A feed wheel lifts table tennis balls into a vertical tube, one after another. Between lifts something must keep the column from falling back, and that is this part.

Heights are from the wheel's axis, distances from the tube's axis. Each 40 mm ball rises on the tube's axis until its centre is 58 mm up, then is let go. The column above weighs about 0.4 N. A steel plate stands beside the balls, its far face 25.5 mm from the tube's axis, with two M3 nuts at 37 and 27 mm below the wheel's axis. A window 13 mm wide, from 21 below to 42 above, opens through the plate to the balls.

A passing ball should feel no more than about 1.5 N and must not be scratched. Expect 90 balls a minute for 500 hours, so 2.7 million passes. Yearly need: 2,000.

A single leaf can be both gate and prop: a rising ball bends it aside, then it springs back under the ball.

It is cut from 0.3 mm hard stainless strip, 10 mm wide to pass the 13 mm window. The foot is screwed flat to the plate. Above it the leaf bends 21° toward the balls and runs 55 mm. Its tip stands 6 mm from the tube's axis and 33 mm up, so the lowest ball rests with its centre at about 52 mm, below the 58 mm to which it was lifted.

A ball pushes the tip about 13 mm aside. The stress is 3 x 180,000 x 0.3 x 13 / (2 x 55²) = 350 MPa, and the force about 1 N. That is modest for hard 301 strip over millions of bends, provided the edges carry no laser notches. They are therefore polished, which also spares the balls.

The part in FreeCAD (millimetres):

```python
"""Retaining spring. A pawl: a rising ball bends it 13 aside with 0.9 N, at 350 MPa, and it springs back to stand as a strut under the column.
x runs from the tube's axis toward the plate, z up; the wheel's axis lies at z = 168."""

import math
import FreeCAD as App
import Part
from FreeCAD import Vector

SHEET = 1.5
CLEAR = {2.9: 3.2, 3: 3.4, 3.5: 4, 4: 4.5, 5: 5.5, 6: 6.6}
CHASSIS_X = 24
CHASSIS_BACK = CHASSIS_X + SHEET
LEAF_T, LEAF_W, LEAF_FOOT, LEAF_BEND_Z, LEAF_LEG, LEAF_ANGLE, LEAF_R = 0.3, 10, 126, 150, 55, 21, 2
LEAF_SCREWS = [(0, 131), (0, 141)]


def polar(r, angle, centre):
    a = math.radians(angle)
    return centre + Vector(r * math.cos(a), 0, r * math.sin(a))


x = CHASSIS_BACK + LEAF_T
y = -LEAF_W / 2
outer_r = LEAF_R + LEAF_T

# The section of a sheet with one bend; foot, corner and tip lie on the outside of the bend.
foot = Vector(x, y, LEAF_FOOT)
corner = Vector(x, y, LEAF_BEND_Z)
tip = polar(LEAF_LEG, 90 + LEAF_ANGLE, corner)
centre = corner - Vector(outer_r, 0, outer_r * math.tan(math.radians(LEAF_ANGLE / 2)))

outer = [polar(outer_r, angle, centre) for angle in (0, LEAF_ANGLE / 2, LEAF_ANGLE)]
inner = [polar(LEAF_R, angle, centre) for angle in (LEAF_ANGLE, LEAF_ANGLE / 2, 0)]
tip_inner = polar(LEAF_T, 180 + LEAF_ANGLE, tip)
foot_inner = foot - Vector(LEAF_T, 0, 0)

section = Part.Wire([
    Part.LineSegment(foot, outer[0]).toShape(),
    Part.Arc(*outer).toShape(),
    Part.LineSegment(outer[2], tip).toShape(),
    Part.LineSegment(tip, tip_inner).toShape(),
    Part.LineSegment(tip_inner, inner[0]).toShape(),
    Part.Arc(*inner).toShape(),
    Part.LineSegment(inner[2], foot_inner).toShape(),
    Part.LineSegment(foot_inner, foot).toShape(),
])
leaf = Part.Face(section).extrude(Vector(0, LEAF_W, 0))

for hole_y, hole_z in LEAF_SCREWS:
    leaf = leaf.cut(Part.makeCylinder(CLEAR[3] / 2, x + 1 - CHASSIS_X, Vector(CHASSIS_X, hole_y, hole_z), Vector(1, 0, 0)))

result = leaf
Part.show(result)
```
